Our drone's wing tips come off for the van. Design the member that carries a tip and plugs into the wing.

Measure along the span from the joint face, outboard positive. In the wing there's a carbon sleeve with a 25.15 mm bore from 0 to -292, and free room behind it to -330. In the tip, two ribs with 25.3 mm holes are bonded on at 0 to 6 and 484 to 490 mm. A winglet with a 25.3 mm socket, 519 mm deep from the joint face, is bonded to the end. Another pin keeps the tip from turning and pulling out.

At 3.8 g the tip lifts with 500 N, 330 mm outboard. It's plugged in and out by hand, often in the wet. 80 a year.

The sleeve fixes the outside at 25 mm, with 0.15 mm of play for sliding. What remains is wall, alloy, length and surface.

The moment at the joint is 500 × 330 = 165 N m. A 25 × 1.5 mm tube has a section modulus of 614 mm³, so it sees 269 MPa. That rules out 6061, which yields near 240. Drawn 7075 tube bears about 450.

It is 818 mm long. 300 mm goes into the wing, so the tube fills the sleeve and passes it by 8 mm, and the sleeve's far end is fully supported. The other 518 mm reaches through both ribs and ends 1 mm short of the socket's floor.

The tube is cut to length and needs no holes. Both ends get a 0.8 mm chamfer outside, to find the sleeve by hand and not shave its bore.

A bare tube won't do: wet 7075 corrodes against the carbon sleeve, pits and seizes in it. So it is hard-anodised 0.03 mm thick, inside and out, and sealed, after the ends are chamfered. Half of that grows outward, so the diameter gains 0.03 mm and 0.12 mm of play remains. The other half is eaten from both faces of the wall, which brings the stress to 274 MPa, still well under 450. Glue holds badly on a sealed coating, so the outside is masked at 1 to 5 and 485 to 518 mm, and roughened there just before the ribs and the winglet are bonded on. The bare bands start 1 mm inside the ribs' faces, so the carbon sleeve meets only coating.

CAD program (OpenSCAD, mm):

```openscad
// Tip spar. z runs outboard from its inner end, and the joint face is at z = 300.
//
// TIP_SPAR_X gives its two ends from the aircraft's middle, where the joint face is at 2260.

$fn = 96;

LEAD_IN = 0.8;
SPAR_TUBE_D = 25;  // before hard anodising, which adds 0.03
SPAR_TUBE_WALL = 1.5;
TIP_SPAR_X = [1960, 2778];

// Tube with its outer edges chamfered at both ends
module tube(d, wall, length, lead_in) {
    r = d / 2;
    rotate_extrude()
        polygon([
            [r - wall, 0],
            [r - lead_in, 0],
            [r, lead_in],
            [r, length - lead_in],
            [r - lead_in, length],
            [r - wall, length]
        ]);
}

tube(SPAR_TUBE_D, SPAR_TUBE_WALL, TIP_SPAR_X[1] - TIP_SPAR_X[0], LEAD_IN);
```
